A toothed belt drives an actuator's screw through this pulley, which must also clamp the inner rings of the screw's bearings together with about 1.5 kN. Datum is the rear face of the last inner ring, 17.1 mm across. From there the screw's connector runs rearward as a 9.97 mm pilot to 5.3 mm and an M8 x 1 thread from 6.8 to 13.85 mm. The GT2 belt, 2 mm pitch and 6 mm wide, runs from 6.25 to 12.25 mm. The motor's pulley, 45 mm away, has 30 grooves and guides the belt sideways; the ratio is 1:1. A bearing arm begins at 13.5 mm. The bearing housing behind the datum ends at 1.55 mm, with a 24.5 mm opening. Peak torque is 0.35 N m, in both directions. Quantity: 4,000 a year.

The tooth form comes ready made in aluminium GT2 bar with 30 grooves, so the pulley is sawn off and turned. Pilot bore, thread and clamping face are cut in one chucking, held on the tooth tips, so the teeth run true to the screw.

A plain hub of 16.5 mm bears on the inner ring and stays inside its 17.1 mm. Hub and teeth together are 12.8 mm long, 0.7 mm short of the arm. The teeth are 7.1 mm wide and overlap the belt by 0.55 mm each side; they need no flanges, since the motor's pulley guides the belt.

The 10 mm pilot bore centres the pulley and the M8 x 1 thread pulls it up. Two 2.5 mm holes in the rear face take a pin spanner. An M3 set screw in the hub, clear of the belt, locks the thread against the reversing drive.

CAD program (CadQuery, mm):

```python
"""Screw pulley. Screwed onto the connector with a pin spanner, it clamps the bearings' inner rings. Its set screw lies in the hub, beside the belt."""

import math
import cadquery as cq

DRILL_POINT = 140
SET_SCREW = 3
CONNECTOR_THREAD = 8
TEETH = 30
PULLEY_D, GROOVE_R, GROOVE_DEPTH, TOOTH_TIP_R = 18.6, 0.6, 0.76, 0.15  # GT2 pulley stock, 30 grooves
SCREW_PULLEY_L, SCREW_PULLEY_HUB, SCREW_PULLEY_PILOT, SCREW_SET_Z, PULLEY_SPANNER = 12.8, (16.5, 5.7), (10, 6), 3.6, (2.5, 12.5, 2.5)
HUB_EDGE, TOOTH_EDGE = 0.3, 0.2  # lead-ins


def pulley_bar(length):
    """The toothed bar that both pulleys are turned from."""
    grooves = (
        cq.Workplane("XY")
        .polarArray(PULLEY_D / 2 - GROOVE_DEPTH + GROOVE_R, 0, 360, TEETH)
        .circle(GROOVE_R)
        .extrude(length)
    )
    bar = cq.Workplane("XY").circle(PULLEY_D / 2).extrude(length).cut(grooves)
    return bar.edges("|Z").fillet(TOOTH_TIP_R)


def drilled(d, depth, top):
    """A blind hole from z = top downwards, with the drill's point."""
    point = d / 2 / math.tan(math.radians(DRILL_POINT / 2))
    return (
        cq.Workplane("XZ")
        .polyline([(0, top), (d / 2, top), (d / 2, top - depth), (0, top - depth - point)])
        .close()
        .revolve(360, (0, 0, 0), (0, 1, 0))
    )


hub_r, hub_l = SCREW_PULLEY_HUB[0] / 2, SCREW_PULLEY_HUB[1]
pilot_r, pilot_l = SCREW_PULLEY_PILOT[0] / 2, SCREW_PULLEY_PILOT[1]
tooth_r, bore_r = PULLEY_D / 2, CONNECTOR_THREAD / 2

# Half of the turned piece in the XZ plane
turned = (
    cq.Workplane("XZ")
    .polyline([
        (hub_r - HUB_EDGE, 0),
        (hub_r, HUB_EDGE),
        (hub_r, hub_l),
        (tooth_r - TOOTH_EDGE, hub_l),
        (tooth_r, hub_l + TOOTH_EDGE),
        (tooth_r, SCREW_PULLEY_L - TOOTH_EDGE),
        (tooth_r - TOOTH_EDGE, SCREW_PULLEY_L),
        (bore_r, SCREW_PULLEY_L),
        (bore_r, pilot_l),
        (pilot_r, pilot_l),
        (pilot_r, HUB_EDGE),
        (pilot_r + HUB_EDGE, 0),
    ])
    .close()
    .revolve(360, (0, 0, 0), (0, 1, 0))
)

# A thread from the axis up through the wall of the hub
set_screw_hole = (
    cq.Workplane("XZ")
    .center(0, SCREW_SET_Z)
    .circle(SET_SCREW / 2)
    .extrude(-PULLEY_D / 2)
)

d, pitch, depth = PULLEY_SPANNER
spanner_hole = drilled(d, depth, SCREW_PULLEY_L)

result = (
    pulley_bar(SCREW_PULLEY_L)
    .intersect(turned)
    .cut(set_screw_hole)
    .cut(spanner_hole.translate((-pitch / 2, 0, 0)))
    .cut(spanner_hole.translate((pitch / 2, 0, 0)))
)
```
